- Closes a tall opening in the front of a welded steel cabinet, beside the operator's knees.
- The opening is 135 mm wide and 470 mm high, between 40 mm square steel tubes on all four sides.
- It never has to be opened.
- The front must stay flat to look at and have no edge that catches clothing.
- A knee may push with 200 N in the middle; it should give less than 2 mm.
- Indoors, painted with the cabinet.
- 40 a year.

Since nobody opens this panel, it needs no frame, screws or handle. A flat rectangle of 1.5 mm DC01, 134 x 469 mm, is laser-cut to fill the opening and stitch welded to the tubes. Set just behind their front faces, it leaves no edge standing out. A sheet exactly as large as the opening would have no gap at all, and wouldn't go in where the welded frame has come out a little tight. This one is 1 mm smaller each way, which leaves 0.5 mm on every side for the stitches to bridge.

The narrow side does the work. With 200 N in the middle and edges that only hinge, the sheet gives about 0.18 x 200 x 134² / (210,000 x 1.5³) = 0.9 mm, so it needs no bent flanges or stiffener. Short stitches rather than a full seam keep the heat down and the thin sheet flat. It gets its powder coat together with the cabinet.

The part in OpenSCAD (millimetres):

```openscad
// Front infill.

$fn = 96;

WIDTH = 850;
TUBE = 40;
FRAME_H = 550;
TABLE_Z = 685;
TABLE_STOCK = 15;
GRIND_STOCK = 0.5;
TABLE_T = TABLE_STOCK - GRIND_STOCK;
FRAME_TOP = TABLE_Z - TABLE_T;
FRAME_BOTTOM = FRAME_TOP - FRAME_H;
HALF = WIDTH / 2;
INNER_X = HALF - TUBE;
SILL_Z = FRAME_BOTTOM + TUBE;
LINTEL_Z = FRAME_TOP - TUBE;
BAY_H = LINTEL_Z - SILL_Z;
KNEE_W = 420;
WING_W = INNER_X - KNEE_W / 2 - TUBE;
SHEET_T = 1.5;
WELD_GAP = 0.5;  // on every side, for the stitches to bridge

FRONT_INFILL = [WING_W - 2 * WELD_GAP, BAY_H - 2 * WELD_GAP, SHEET_T];

module plate(size) {
    translate([-size.x / 2, -size.y / 2, 0])
        cube(size);
}

plate(FRONT_INFILL);
```
